This lower half of a toy's belly spins on its own point on hard floors. Heights are from the toy's floor, x and y from the spin axis. The drum above is 45.5 mm across, seats at 43.2 mm and has two screw holes at 21 mm radius, at −30° and 150°, bearing at 46 mm, for 2 × 6 mm tapping screws. A pivot cup 5.6 mm across stands at 25.5 mm. The flywheel sweeps 18 mm radius down to 36.2 mm, and 14.75 mm down to 34.2 mm. Split leg plugs, 3.7 mm by 6.2 mm along y, reach up to 33.9 mm at x = ±19 mm and must hold by friction. The legs' shoulders seat there at 29 mm, on a slant that rises outward at 29°. As a car the belly lies upside down, and two launcher pins of the plugs' section stand on the floors of the same holes. At x = −20 mm a 1.2 mm toe hangs into one leg hole, its shoulder at 35.2 mm. The point must fit a 3.8 mm socket. A hand may press 10 N into each leg hole. We need 200,000 a year.

The inside follows the flywheel. A sphere of 24.25 mm radius with a 1.8 mm wall leaves 1.2 mm around the lower edge of the 18 mm sweep. I mould it in ABS, pulled along the spin axis and gated at the rim, so the point carries no gate scar. The point, 3.3 mm across, is 0.5 mm smaller than its socket.

Each leg hole is 6.0 mm long at its floor, so it closes the 6.2 mm prongs by about 0.15 mm. Its ends flare at 2° toward the mouth, which keeps the prongs' roots free to spring. The floor is 1 mm thick and carries the launcher's pin under a pressing hand; a leg stops on its slanted shoulder, with its plug 0.3 mm short of the floor. One floor has a 1.5 mm way for the toe.

The drum sits in a rebate of 45.75 mm. Two screw bosses rise to 46 mm, above the rim, so they also fix the drum's angle. The cup's seat is 0.08 mm under size and grips it.

The part in build123d (millimetres):

```python
"""Bowl."""

from math import cos, radians, sin, tan
from build123d import *

DRAFT = 0.7
RIB = 1.2
GATE_ROOM_W, GATE_ROOM = 1.8, 0.6  # width and height of the room for a gate's stub beside a face that runs or seats
PLAY = 0.15
SLIP = 0.1  # a side, where one moulding is laid into another
LEAD = 0.3  # chamfer that leads one piece into another
SIDES = (1, -1)
SCREW_L = 6
PILOT_D = 1.65
LEG_X = 19
LEG_SLANT = 29
PLUG_W = 3.7
PLUG_L = 6.2
PLUG_TOP = 34.2
PLUG_DRAFT = 0.55
SOCKET_ROOF = PLUG_TOP + 1
LEG_HOLE_L, LEG_HOLE_FLARE = 6, 2  # a leg hole pinches the tips of its plug's two prongs, and its ends flare so that the prongs' roots stay free
BELLY_R, BELLY_Z, BOWL_WALL, RIM_Z = 24.25, 47.5, 1.8, 44.7
TIP_D, TIP_Z = 3.4, 19.6
SOCKET_D, SOCKET_Z = 9, 29
LEDGE_Z = 43.2
DRUM_R = 22.75
DRUM_PLAY = 0.25
CUP_D, CUP_Z, CUP_TOP, CUP_TIGHT = 5.6, 25.5, 30.8, 0.08
BOWL_SCREW_R, BOWL_SCREW_ANGLE, BOWL_BOSS_D, BOWL_BOSS_TOP = 21, -30, 3.8, 46
BOWL_SCREWS = [Rot(Z=BOWL_SCREW_ANGLE + turn) * Pos(BOWL_SCREW_R, 0, 0) for turn in (0, 180)]
SKID_X = -20
SKID_ANGLE = -71
SKID_TOE_D = 1.2
SKID = Pos(SKID_X, 0, 0) * Rot(Z=SKID_ANGLE)


def level(z):
    return Plane.XY.offset(z)


def block(x, y, z):
    """A box between pairs of coordinates."""
    return Solid.make_box(*(abs(b - a) for a, b in (x, y, z)), Plane((min(x), min(y), min(z))))


def pillar(d, root, tip, draft=DRAFT):
    """A round boss or cored hole, d across at its root, that narrows toward its tip."""
    way = Vector(tip) - Vector(root)
    plane = Plane(root, z_dir=way)
    if not draft:
        return Solid.make_cylinder(d / 2, way.length, plane)
    return Solid.make_cone(d / 2, d / 2 - way.length * tan(radians(draft)), way.length, plane)


def pilot(mouth, floor):
    """A cored hole in which a tapping screw forms its thread."""
    return pillar(PILOT_D, mouth, floor, PLUG_DRAFT)


def lead_in(d, mouth, way, size=LEAD):
    """The chamfer at the mouth of a bore that runs along way."""
    return Solid.make_cone(d / 2 + size, d / 2 - size, 2 * size, Plane(mouth, z_dir=way))


def drafted(sketch, way, draft=DRAFT):
    """A sketch drawn out along way, with all its walls leaning in."""
    face = sketch.face()
    prism = Solid.extrude(face, Vector(way))
    walls = [f for f in prism.faces() if abs(f.normal_at().dot(Vector(way).normalized())) < 0.5]
    return prism.draft(walls, Plane(face.center(), z_dir=way), draft)


def plug_outline(grow=0, short=0):
    """The oblong section of the leg plugs and the launcher's pins, which keeps the feet pointing forward."""
    with BuildSketch() as outline:
        SlotOverall(PLUG_L - short, PLUG_W + 2 * grow, rotation=90)
    return outline.sketch


def plug(length, grow=0, short=0):
    """A taper plug that hangs down from its tip at z = 0."""
    return drafted(plug_outline(grow, short), (0, 0, -length), -PLUG_DRAFT)


def on_side(side):
    """Turns what is drawn for the +x side to that side."""
    return Rot(Z=0 if side > 0 else 180)


def under_belly(x, z):
    """A plane that slants like the belly above the +x leg."""
    return Plane((x, 0, z), z_dir=(-sin(radians(LEG_SLANT)), 0, cos(radians(LEG_SLANT))))


def leg_holes():
    """Their sides follow a plug's taper, and their ends flare toward the mouth."""
    with BuildPart() as hole:
        for z in (PLUG_TOP, TIP_Z):
            ends, sides = ((PLUG_TOP - z) * tan(radians(angle)) for angle in (LEG_HOLE_FLARE, PLUG_DRAFT))
            with BuildSketch(level(z)):
                SlotOverall(LEG_HOLE_L + 2 * ends, PLUG_W + 2 * (SLIP + sides), rotation=90)
        loft(ruled=True)
    return [on_side(side) * Pos(LEG_X, 0, 0) * hole.part for side in SIDES]


inner, pole, rebate = BELLY_R - BOWL_WALL, BELLY_Z - BELLY_R, 2 * DRUM_R + DRUM_PLAY
with BuildPart() as socket:
    add(pillar(SOCKET_D + 0.2, (LEG_X, 0, RIM_Z - 2), (LEG_X, 0, pole)))
    split(bisect_by=under_belly(LEG_X, SOCKET_Z))
with BuildPart() as bowl:
    with Locations(Pos(0, 0, BELLY_Z) * Rot(Z=90)):
        Sphere(BELLY_R)
    add([on_side(side) * socket.part for side in SIDES])
    with Locations(Pos(0, 0, BELLY_Z) * Rot(Z=90)):
        Sphere(inner, mode=Mode.SUBTRACT)
    split(bisect_by=level(RIM_Z), keep=Keep.BOTTOM)
    add(pillar(TIP_D, (0, 0, pole + 1), (0, 0, TIP_Z), 2))
    fillet(faces().sort_by(Axis.Z)[0].edges(), 1.2)
    # Rebate for the chassis and seat of the pivot cup, each with room for the stub of a gate
    add([pillar(rebate, (0, 0, LEDGE_Z), (0, 0, RIM_Z), 0), lead_in(rebate, (0, 0, RIM_Z), (0, 0, -1))], mode=Mode.SUBTRACT)
    add(pillar(rebate, (0, 0, LEDGE_Z - GATE_ROOM), (0, 0, LEDGE_Z), 0) & block((-GATE_ROOM_W, GATE_ROOM_W), (-BELLY_R, 0), (pole, RIM_Z)), mode=Mode.SUBTRACT)
    seat, seat_top = CUP_D - CUP_TIGHT, CUP_TOP - 1
    add(pillar(CUP_D + 2.6, (0, 0, pole + 1), (0, 0, seat_top), 2))
    add([pillar(seat, (0, 0, CUP_Z), (0, 0, seat_top), 0), lead_in(seat, (0, 0, seat_top), (0, 0, -1))], mode=Mode.SUBTRACT)
    add(pillar(GATE_ROOM_W, (0, 0, CUP_Z), (0, 0, CUP_Z - GATE_ROOM)), mode=Mode.SUBTRACT)
    # Leg holes, the one at -x with a way for the toe
    within = Solid.make_sphere(inner + 0.8, Plane((0, 0, BELLY_Z), x_dir=(0, 1, 0)))
    for side in SIDES:
        add(on_side(side) * (Pos(LEG_X, 0, SOCKET_ROOF) * plug(SOCKET_ROOF - pole, RIB, -2 * RIB) & within))
        add(pillar(PLUG_W + 2.1, (side * LEG_X, 0, LEDGE_Z), (side * LEG_X, 0, SOCKET_ROOF)), mode=Mode.SUBTRACT)
    add(leg_holes(), mode=Mode.SUBTRACT)
    way = SKID_TOE_D + 2 * PLAY
    add([SKID * pillar(way, (0, 0, PLUG_TOP), (0, 0, SOCKET_ROOF), 0), SKID * lead_in(way, (0, 0, SOCKET_ROOF), (0, 0, -1), 0.2)], mode=Mode.SUBTRACT)
    # Screw bosses stand up into notches of the chassis, and so clock it
    for place in BOWL_SCREWS:
        boss = pillar(BOWL_BOSS_D, (0, 0, BOWL_BOSS_TOP), (0, 0, pole), -DRAFT)
        add((place * boss) & within)
        add(place * pilot((0, 0, BOWL_BOSS_TOP), (0, 0, BOWL_BOSS_TOP - SCREW_L)), mode=Mode.SUBTRACT)

result = bowl.part
```
